- The face that grippers bolt to on a palletizing robot; it turns with the last reducer.
- Datum: centre of the tool face, angles from the tool's pin, seen from the reducer.
- Gripper: 100 mm pilot, 12 mm pin at radius 90, twelve M12 screws on a 180 circle, the first at 15°.
- Reducer: 150 mm face with a 40 mm centring recess 5 deep, eight M12 threads 25 deep on a 124 circle from 22.5°, and a 12 mm dowel standing out 14 mm at radius 62, at 90°.
- Used grease leaves the reducer through a 6 mm hole at radius 62, at −90°, and must get out with the gripper fitted.
- A 6 mm key has to set the zero position from the rim at −60°.
- Load: 180 kg gripper and goods; 850 N m of turning torque.
- 500 a year.

Both centrings must run true to each other, so the flange is turned from C45 bar with its two pilots, then drilled and reamed. Steel, because the gripper's M12 threads have to last. They are 24 deep, twice their diameter. Their drill comes out through the back, outside the reducer's 150 mm face, where the flange is open to the air anyway.

At 205 mm across, 6.5 mm of steel remains outside those threads. The thickness of 29 gives room for sunk reducer screws and still leaves 16.5 mm under their heads, so a 40 mm screw reaches 23.5 into the carrier's 25.

The 40 mm spigot alone centres the flange. The dowel only clocks it, so it enters a slot 2 mm longer than wide that points at the centre; a round hole would fight the spigot.

For the grease I drill in from the rim at mid-thickness to meet a hole from the back, sealed there by an O-ring, and close the rim with a taper plug. A 6 mm groove in the rim takes the key.

CAD program (CadQuery, mm):

```python
"""Tool flange."""

import math
import cadquery as cq


def polar(radius, angle):
    return radius * math.cos(math.radians(angle)), radius * math.sin(math.radians(angle))


LEAD_IN = 1
HEAD_SINK = 0.5
PLAY = 0.04
DRILL_TIP = math.tan(math.radians(20))

NIPPLE_D = 10
NIPPLE_PITCH = 1
PORT_THREAD, PORT_WAY = 12, 6  # DIN 906, M10x1
O_RING_DEPTH = 1.5
HUB_BOLTS = (124, 8, 22.5)  # circle, count, start angle
HUB_SCREW, HUB_CLEARANCE, HUB_SINK = 12, 13.5, 20
CARRIER_PILOT = (40, 5)
DOWEL_LENGTH, DOWEL_PRESSED, DOWEL_HOLE, DOWEL_SLOT = 32, 18, 12.06, 2  # ISO 8734 m6, in D9: the one in the reducer's carrier clocks the flange
DOWEL_AT = (0, 62)
ZERO_KEY = 6
TWIST_ZERO, TWIST_GROOVE = -75, 14  # the key groove's angle on the robot at zero, where the tool's pin stands at -15, and the groove's length from the back face

FLANGE_D, FLANGE_T = 205, 29
FLANGE_BOLTS = (180, 12, 15)  # circle, count, start angle
FLANGE_SCREW, FLANGE_PITCH, FLANGE_DEPTH = 12, 1.75, 24
FLANGE_PILOT, FLANGE_PILOT_DEPTH = 100, 8
FLANGE_PIN, FLANGE_PIN_DEPTH = 12, 14
FLANGE_CLOCK = -15
WRIST_DRAIN_AT, WRIST_DRAIN_SEAL = (0, -62), 12  # used grease leaves through the reducer's carrier and the flange's rim

# The turned piece
r = FLANGE_D / 2
bore = FLANGE_PILOT / 2
spigot = (CARRIER_PILOT[0] - PLAY) / 2
top = FLANGE_T + CARRIER_PILOT[1] - 1
piece = (
    cq.Workplane("XZ")
    .polyline([
        (r - LEAD_IN, 0), (r, LEAD_IN), (r, FLANGE_T - LEAD_IN), (r - LEAD_IN, FLANGE_T),
        (spigot, FLANGE_T), (spigot, top - LEAD_IN), (spigot - LEAD_IN, top), (0, top),
        (0, FLANGE_PILOT_DEPTH), (bore, FLANGE_PILOT_DEPTH), (bore, LEAD_IN), (bore + LEAD_IN, 0),
    ])
    .close()
    .revolve(360, (0, 0), (0, 1))
)

# Clearance holes for cap screws, counterbored to DIN 974
piece = (
    piece.faces("<Z").workplane(origin=(0, 0, 0))
    .polarArray(HUB_BOLTS[0] / 2, HUB_BOLTS[2], 360, HUB_BOLTS[1])
    .cboreHole(HUB_CLEARANCE, HUB_SINK, HUB_SCREW + HEAD_SINK)
)

# Threads for the tool, and the drilling under them
piece = (
    piece.faces("<Z").workplane(origin=(0, 0, 0))
    .polarArray(FLANGE_BOLTS[0] / 2, FLANGE_BOLTS[2], 360, FLANGE_BOLTS[1])
    .cboreHole(FLANGE_SCREW - FLANGE_PITCH, FLANGE_SCREW, FLANGE_DEPTH)
)

# Reamed hole for the tool's pin
pin_r = FLANGE_PIN / 2
pin_hole = (
    cq.Workplane("XZ", origin=(FLANGE_BOLTS[0] / 2, 0, 0))
    .polyline([
        (0, -0.5), (pin_r, -0.5), (pin_r, FLANGE_PIN_DEPTH), (pin_r - 0.1, FLANGE_PIN_DEPTH),
        (pin_r - 0.1, FLANGE_PIN_DEPTH + 1), (0, FLANGE_PIN_DEPTH + 1 + pin_r * DRILL_TIP),
    ])
    .close()
    .revolve(360, (0, 0), (0, 1))
)
piece = piece.cut(pin_hole)

# The dowel slot points at the pilot: the pilot alone centres the piece, and the dowel only clocks it.
back = cq.Workplane("XY", origin=(0, 0, FLANGE_T))
x, y = DOWEL_AT
piece = (
    piece.copyWorkplane(back)
    .pushPoints([DOWEL_AT])
    .slot2D(DOWEL_SLOT + DOWEL_HOLE, DOWEL_HOLE, 90)
    .cutBlind(-(DOWEL_LENGTH - DOWEL_PRESSED + 2))
)
piece = (
    piece.edges(cq.selectors.BoxSelector(
        (x - 8, y - 9, FLANGE_T - 0.5), (x + 8, y + 9, FLANGE_T + 0.5), boundingbox=True))
    .chamfer(LEAD_IN)
)

# Grease drain, with the seat of its seal
piece = (
    piece.copyWorkplane(back)
    .pushPoints([WRIST_DRAIN_AT])
    .cboreHole(PORT_WAY + 1, WRIST_DRAIN_SEAL, O_RING_DEPTH, (FLANGE_T + PORT_WAY) / 2 + 1.5)
)

# Zeroing groove, milled into the rim
groove_angle = TWIST_ZERO - FLANGE_CLOCK
piece = (
    piece.copyWorkplane(back)
    .pushPoints([polar(FLANGE_D / 2 + 2, groove_angle)])
    .slot2D(6 + ZERO_KEY, ZERO_KEY, groove_angle)
    .cutBlind(-TWIST_GROOVE)
)

# Grease port: a thread in the rim, and the way in to the drain
port_at = (0, -FLANGE_D / 2, FLANGE_T / 2)
wall = FLANGE_D / 2 + WRIST_DRAIN_AT[1]
core = (NIPPLE_D - NIPPLE_PITCH) / 2
bottom = PORT_THREAD + 3 * NIPPLE_PITCH
port_thread = (
    cq.Workplane("XY", origin=port_at)
    .polyline([
        (0, -0.5), (NIPPLE_D / 2, -0.5), (NIPPLE_D / 2, PORT_THREAD), (core, PORT_THREAD),
        (core, bottom), (0, bottom + core * DRILL_TIP),
    ])
    .close()
    .revolve(360, (0, 0), (0, 1))
)
port_way = cq.Workplane("XZ", origin=port_at).circle(PORT_WAY / 2).extrude(-(wall + 0.5))

result = piece.cut(port_thread).cut(port_way)
```
